The battery tray hangs below a survey drone and can carry the camera as well. Datum: the tray's centre, y along the flight direction.

Two packs lie on it side by side, each 52 mm wide, 170 mm long and 74 mm high, 1.45 kg. Both are centred at y = 10, towards the tail. Two 20 mm straps hold both, at y = ±28. The tray hangs from four feet, 28 x 8 mm, centred at (±77.5, ±48), each with two M3 threads 14 mm apart in x.

From below, up to 7 kg of payload is screwed on with four M4 screws at (±76, ±37). Touchdown multiplies all loads by 7.4. With the packs off, a screwdriver must reach two screws above the tray, at (0, ±35). Quantity: 100 a year.

At touchdown, packs and payload together weigh 9.9 kg x 9.81 x 7.4 = 719 N, and all of it must reach the four feet. The payload's screws are only 11 mm from the feet in y, so most of that force takes a very short way.

A flat plate does this. I laser cut it from 2 mm 6061 and estimate some 50 MPa at touchdown, still to be tested. Ears reach out to 92 mm at the feet, and the ends narrow under the packs, where the plate carries little.

The payload's threads are clinch nuts in 5.4 mm holes, since 2 mm is too thin to tap for M4. Strap slots, 26 x 4.5 mm, lie right beside the packs, so the straps pull them down and inward. Two 6 mm holes let the screwdriver through. Eight smaller slots and rounded corners complete the outline. The plate is tumbled, so its edges do not cut the straps, and anodised.

The model, in build123d:

```python
"""Tray."""

from build123d import *

PLATE_CORNER_R = 2.5
PLATE_HOLE_D = 3.2
RAIL_SPAN = 155
FRAME_HANGER_Y, TRAY_HANGER_Y = 78, 48
HANGER_PITCH = 14
TRAY_T = 2
DRIVER_HOLE_D = 6
TRAY_OUTLINE = [(80, 30), (92, 40), (92, 56), (56, 56), (36, 86)]
TRAY_SLOTS, TRAY_SLOT, STRAP_SLOT = [(11, 0), (37, 0), (28, 62)], (18, 4.5), (26, 4.5)
PAYLOAD_NUT_AT = (76, 37)
CLINCH_HOLE_D = 5.4
PACK_SIZE = (52, 170, 74)
STRAP_Y = 28
HUB_POSTS_AT = [(0, 35), (16, 92)]


def fourfold(*points):
    """Each point with its mirror images about x and y."""
    return list(dict.fromkeys((sx * x, sy * y) for x, y in points for sx in (1, -1) for sy in (1, -1)))


def quartered(corners):
    """A whole outline from the corners of its first quarter."""
    half = corners + [(-x, y) for x, y in reversed(corners)]
    return half + [(-x, -y) for x, y in half]


def rounded(corners, radius):
    """A polygon with rounded corners."""
    with BuildSketch() as sketch:
        with BuildLine():
            Polyline(*corners, close=True)
        make_face()
        fillet(sketch.vertices(), radius)
    return sketch.sketch


PAYLOAD_NUTS = fourfold(PAYLOAD_NUT_AT)
FRAME_HANGERS, TRAY_HANGERS = fourfold((RAIL_SPAN / 2, FRAME_HANGER_Y)), fourfold((RAIL_SPAN / 2, TRAY_HANGER_Y))
FRAME_HANGER_SCREWS, TRAY_HANGER_SCREWS = ([(x + s * HANGER_PITCH / 2, y) for x, y in row for s in (1, -1)] for row in (FRAME_HANGERS, TRAY_HANGERS))

with BuildPart() as tray:
    with BuildSketch():
        add(rounded(quartered(TRAY_OUTLINE), 2 * PLATE_CORNER_R))
        with Locations(*fourfold(*TRAY_SLOTS)):
            SlotOverall(*TRAY_SLOT, rotation=90, mode=Mode.SUBTRACT)
        with Locations(*fourfold((PACK_SIZE[0] + STRAP_SLOT[1] / 2, STRAP_Y))):
            SlotOverall(*STRAP_SLOT, rotation=90, mode=Mode.SUBTRACT)
        with Locations(*TRAY_HANGER_SCREWS):
            Circle(PLATE_HOLE_D / 2, mode=Mode.SUBTRACT)
        with Locations(*PAYLOAD_NUTS):
            Circle(CLINCH_HOLE_D / 2, mode=Mode.SUBTRACT)
        with Locations(*fourfold(HUB_POSTS_AT[0])):  # a driver reaches the power hub's screws through these
            Circle(DRIVER_HOLE_D / 2, mode=Mode.SUBTRACT)
    extrude(amount=TRAY_T)

result = tray.part
```
